A motor's rear ball bearing, 52 mm outside and 15 wide, must slide along its seat as the shaft warms, pushed by a wave spring that takes 2 mm behind it. The housing is cast aluminium: a boss 66 mm outside and 20 mm deep, whose bore can be cut to suit. A hard-wearing seat is wanted between the two. It must stay fast in the housing up to 120 °C under 965 N of radial load and leave a bearing of full size 0.01 to 0.03 mm of play at 20 °C. 3,000 motors a year use one each.

A bearing ring that slides in aluminium wears its seat, and the seat opens as it warms. A C45 steel sleeve grows with the bearing, so the play changes far less.

It is turned from bar, 20 mm long to fill the boss, with a wall of 3 mm. That leaves 4 mm of aluminium round it.

The outside is ground to 58.1 mm for a 58 mm bore. At the loosest limits 0.068 mm of grip is left. Aluminium outgrows steel by about 10 × 10⁻⁶ per K, so the grip lasts 0.068 / (58 × 10⁻⁵) = 117 K, to about 137 °C.

Shrinking closes the bore by an amount that varies, so it is ground last, in the housing, to 52.01 to 52.03 mm. That gives the 0.01 to 0.03 mm of play at 20 °C. As the housing warms, its grip eases and the bore opens again by about 0.28 of the grip lost: at 120 °C by 0.28 × 58 × 10⁻⁵ × 100 = 0.016 mm. The play is then 0.026 to 0.046 mm. That is over the 0.03 mm set for 20 °C, but no more than in an H8 bore (52 to 52.046 mm), which bearing makers allow where the load stands still on the outer ring, as a belt's pull does. A bare aluminium seat would open by 0.052 mm. All four edges have 0.5 mm chamfers, which lead the sleeve into the housing and the bearing into the sleeve.

The part in CadQuery (millimetres):

```python
"""Bearing sleeve."""

import cadquery as cq

LEAD_IN = 0.5
HOUSING_Z = 165.5
REAR_BEARING, REAR_BEARING_Z = (25, 52, 15), 188  # 6205: bore, outside, width
SLEEVE_D, SLEEVE_FIT, BEARING_SLIDE = 58, 0.1, 0.03  # the rear ring slides in a steel sleeve, which is tight up to about 137 C; its bore is sized last, in the housing
WAVE_GAP = 2
HOUSING_BOSS_Z = 19.5
BEARING_FLOOR = REAR_BEARING_Z + REAR_BEARING[2] + WAVE_GAP - HOUSING_Z


SLEEVE_L = BEARING_FLOOR - HOUSING_BOSS_Z


def sleeve(bore, outside, length, inner=LEAD_IN, outer=LEAD_IN):
    """The section of a ring with all four edges chamfered."""
    a, b = bore / 2, outside / 2
    return (
        cq.Workplane("XZ")
        .polyline([(a + inner, 0), (b - outer, 0), (b, outer), (b, length - outer), (b - outer, length), (a + inner, length), (a, length - inner), (a, inner)])
        .close()
    )


liner = sleeve(REAR_BEARING[1] + BEARING_SLIDE, SLEEVE_D + SLEEVE_FIT, SLEEVE_L).revolve(360, (0, 0, 0), (0, 1, 0))

result = liner
```
